- Insulates one side of a coil from its steel tooth, and from the coil next door, in a 220 V motor.
- Datum: motor axis and the tooth's centre line. The tooth's flank lies 2 mm off the centre line, from 17.2 to 23.4 mm out. Inward of that, the tip's underside slopes to a point 16 out and 3.3 off.
- The yoke closes the slot at 23.4 out. The neighbouring coil's half begins at a plane 15° from the centre line.
- The stack is 55 mm long. At each end a plastic insulator carries the flank on, straight for 2.2 mm.
- The coil is wound on the tooth after this part is in place, by a machine that needs the slot open.
- About 100 °C in service; 1500 V test.
- 480,000 a year.

Every 0.1 mm of insulation costs copper, so this is a film: 0.2 mm of polyester laminated with aramid for the heat. At 480,000 a year it is cut on a steel-rule die and creased hot three times.

One strip, about 20 mm wide before creasing, does all four faces. It starts under the tip, running 0.6 mm past the tip's corner, follows flank and yoke, and returns along the middle of the slot. That last flap stays open for the winder and is folded over the finished coil. It lies 0.03 mm short of the middle plane, so two films part neighbouring coils.

The length is 59.4 mm: the stack plus 2.2 mm at each end, as far as the insulator's flank is straight. A wire at the end therefore has to creep 2.2 mm to reach steel.

CAD program (build123d, mm):

```python
"""Slot liner. Wraps one side of a coil: under the tooth's tip, along flank and yoke, and back between the phases. That last flap is held open for winding."""

from math import radians, tan
from build123d import *

teeth = 12
sheet, sheets = 0.5, 110
stack = sheet * sheets
tooth_w = 4
yoke_u = 23.4
root_u = 17.2
tip_u = 16
tip_w = 6.6
liner_t, liner_lip_len, liner_flap_u, liner_play = 0.2, 2.4, 16.2, 0.03
cuff = 2.2  # the liner stands so far out of the stack: creepage to earth


def slope(angle):
    return tan(radians(angle))


def slot_middle(u, gap):
    """Beside the middle of the slot, at u along the tooth."""
    return u * slope(180 / teeth) - gap


liner_lip = Vector(tip_u - root_u, (tip_w - tooth_w) / 2).normalized()
liner_corners = [Vector(root_u, tooth_w / 2) + liner_lip * liner_lip_len, Vector(root_u, tooth_w / 2), Vector(yoke_u, tooth_w / 2),
                 *[Vector(u, slot_middle(u, liner_play)) for u in (yoke_u, liner_flap_u)]]

with BuildPart() as liner:
    with BuildSketch():
        with BuildLine():
            FilletPolyline(*liner_corners, radius=2 * liner_t)
            offset(amount=liner_t, side=Side.LEFT)
        make_face()
    extrude(amount=stack / 2 + cuff, both=True)

result = liner.part
```
